Inside a robot head, a slotted photo sensor has to be held at the rim of a disc that turns with a vertical shaft, so that the shaft can find its home position. From the shaft's axis and the top of the head's floor, the disc has a radius of 36 mm and lies 52.5 mm up; the sensor's 26 x 7 mm base stands upright facing the axis, 44 mm ahead of it, on M3 screws 42.5 and 62.5 mm up, and the floor has holes for M3 screws from below, 48 and 55 mm ahead. The head's cover is 69 mm ahead, the sensor's lead may be tugged with 20 N, and 300 are needed a year.

All that is needed is a stiff upright with threads in two faces, so I take a 15 x 10 mm flat bar of 6061, saw it to 68 mm and drill it in a jig. A bent bracket would be lighter but could spring, and the disc has only a few millimetres in the sensor's slot.

The 10 mm face looks toward the axis and backs the 7 mm wide sensor fully. The height covers the whole sensor base with 2.5 mm over. The 15 mm depth runs fore and aft and leaves room for two M3 threads in the foot, 7 mm apart. Two screws in a row keep the post from twisting, which a single one would not.

A 20 N tug at sensor height gives 20 x 52.5 = 1,050 N mm. Across the narrow way, with 5 mm of lever, the two foot screws together carry about 210 N, which is light for M3.

The model, in CadQuery:

```python
"""Sensor post, drawn in the head's place: the shaft's axis is at x = -18, y = -90, the top of the floor at z = 445, and ahead is -y."""

import cadquery as cq


def pair(span, middle=0):
    return middle - span / 2, middle + span / 2


FLAG_T = 1
SENSOR_SCREWS = [(0, z) for z in pair(20)]
FLOOR_Z = 445
SHAFT_X = -18
HOUSING_H = 30
BIG_PULLEY_Z = FLOOR_Z + HOUSING_H
BIG_PULLEY_H = 22
R_POST, R_POST_Y, R_SENSOR_Z = (10, 15, 68), -134, BIG_PULLEY_Z + BIG_PULLEY_H + FLAG_T / 2
R_POST_SCREWS = [(SHAFT_X, y) for y in pair(7, R_POST_Y - R_POST[1] / 2)]


def make_sensor_post():
    post = cq.Workplane("XY", origin=(SHAFT_X, R_POST_Y - R_POST[1] / 2, FLOOR_Z)).box(
        *R_POST, centered=(True, True, False)
    )
    post_holes = (
        cq.Workplane("XY", origin=(0, 0, FLOOR_Z))
        .pushPoints(R_POST_SCREWS)
        .circle(3 / 2)
        .extrude(7)
    )
    sensor_holes = (
        cq.Workplane("XZ", origin=(SHAFT_X, R_POST_Y + 3, R_SENSOR_Z))
        .pushPoints(SENSOR_SCREWS)
        .circle(3 / 2)
        .extrude(10)
    )
    return post.cut(post_holes).cut(sensor_holes)


result = make_sensor_post()
```
